- Closed half of the side wall of an eight-sided vacuum housing. The other half has all the wall's openings.
- Datum: centre of the housing, top of its floor.
- The floor is 170 mm across its main flats, with corners cut off by 42 mm along each side. A lid lies 106 mm above it.
- This half covers the faces at −y and +x and meets the other half on the diagonal x = y.
- A 25 mm handle tube lies along the outside of the +x face, 76 mm up, from y = −30 mm onward. Its bow, at y = 290 mm, is pressed down with 150 N on this side.
- Vacuum inside: up to 380 mbar.
- Wiped wet daily; must not rust or flake.
- 100 a year.

Wet wiping rules out painted steel, so the wall is stainless 304 sheet. The main faces are 86 mm wide. As a strip held at both edges, 2 mm sheet under 380 mbar sees 0.038 × 86²/(2 × 2²) = 35 MPa. The handle's load acts in the plane of the +x face, where thin sheet is stiff.

A full ring of eight folds would close round the brake's punch. Half a ring stays open: four bends of 45 degrees, with a 2 mm inner radius. The split on the diagonal puts both seams in the middle of corner faces. They stay clear of the bends, and of the face that carries the handle.

The blank is laser-cut, 106 mm high, with no openings. It is folded, TIG-welded to its neighbours, then pickled and passivated with the whole housing.

CAD program (CadQuery, mm):

```python
"""Head back wall."""

import cadquery as cq

HEAD_W = 170
HEAD_CORNER = 42
HEAD_H = 112
HEAD_T = 2
FLOOR_T = 6

a, b = HEAD_W / 2, HEAD_W / 2 - HEAD_CORNER

outside = (
    cq.Workplane("XY")
    .polyline([(a, -b), (a, b), (b, a), (-b, a), (-a, b), (-a, -b), (-b, -a), (b, -a)])
    .close()
    .extrude(HEAD_H - FLOOR_T)
    .edges("|Z")
    .fillet(2 * HEAD_T)
)

# the half on the +x, -y side of the diagonal
half = (
    cq.Workplane("XY")
    .polyline([(-HEAD_W, -HEAD_W), (HEAD_W, -HEAD_W), (HEAD_W, HEAD_W)])
    .close()
    .extrude(HEAD_H)
)

result = outside.faces("|Z").shell(-HEAD_T).intersect(half)
```
